Design the tyre for a plastic wheel that carries a workshop machine over concrete, kerbs and offcuts of plate. It must not go flat.

Measured from the wheel's centre, the hub has a channel with a floor of 114 mm diameter, 39 mm wide. Flanges of 126 mm diameter stand at both sides, 44 mm apart over their outer faces. The tyre has to pass over a flange and then stay put without glue. The axle sits 102 mm above the floor. The machine's frame is 30.5 mm inboard of the wheel's middle plane, and the tyre must not touch it.

Load is 350 N steady and 1 kN in a bump, at walking speed, with oil and swarf about. 6,000 tyres a year, two to a machine.

Swarf rules out an air tyre, so this one is solid nitrile rubber, compression moulded, with a split ring forming the tread. Natural rubber of the same hardness would carry the load too, but it doesn't suit the oil: it swells and softens in it, and a swollen tyre loses its grip on the hub. Nitrile swells little in mineral oil.

Its bore is 111 mm on a 114 mm channel floor, a stretch of 2.7% that grips the hub. Passing the 126 mm flange stretches it by 13.5%, which rubber takes easily. Above the flanges the section widens to 46 mm, which leaves 7.5 mm to the frame. The outer diameter is 204 mm, to suit the axle's height. The tread's edges are rounded at 11 mm, and three shallow grooves run round it.

A section 46 mm thick both ways would cure slowly in its middle. So 24 tapered holes, 14 mm at the mouth and 32 mm deep, are cored from the inner side. They leave about 16 mm of rubber toward hub and tread, and the outer side stays closed.

The part in FreeCAD (millimetres):

```python
"""Tyre, moulded in nitrile rubber to withstand oil."""

import FreeCAD as App
import Part
from FreeCAD import Vector

WHEEL_R = 102
TYRE_W = 46
RIM_R = 57
RIM_W = TYRE_W / 2 - 3
FLANGE_R = RIM_R + 6

w = TYRE_W / 2
half = [(RIM_R - 1.5, RIM_W - 0.4), (FLANGE_R + 0.3, RIM_W), (FLANGE_R + 0.3, w - 1), (75, w - 1.5), (77, w), (80, w), (82, w - 1), (WHEEL_R, w - 2)]
outline = [*half, *[(r, -z) for r, z in half[::-1]], half[0]]
section = Part.Face(Part.makePolygon([Vector(r, 0, z) for r, z in outline]))
tyre = section.revolve(Vector(0, 0, 0), Vector(0, 0, 1), 360)

shoulders = [
    e for e in tyre.Edges
    if isinstance(e.Curve, Part.Circle) and abs(e.Curve.Radius - WHEEL_R) < 1e-4
]
tyre = tyre.makeFillet(11, shoulders)
tyre = tyre.cut([Part.makeTorus(WHEEL_R, 1, Vector(0, 0, z)) for z in (-7, 0, 7)])

# cored from the inner side so that it cures through
core = Part.makeCone(7, 6, 32, Vector(79, 0, -w))
cores = [core.rotated(Vector(0, 0, 0), Vector(0, 0, 1), i * 360 / 24) for i in range(24)]

result = tyre.cut(cores)
Part.show(result)
```
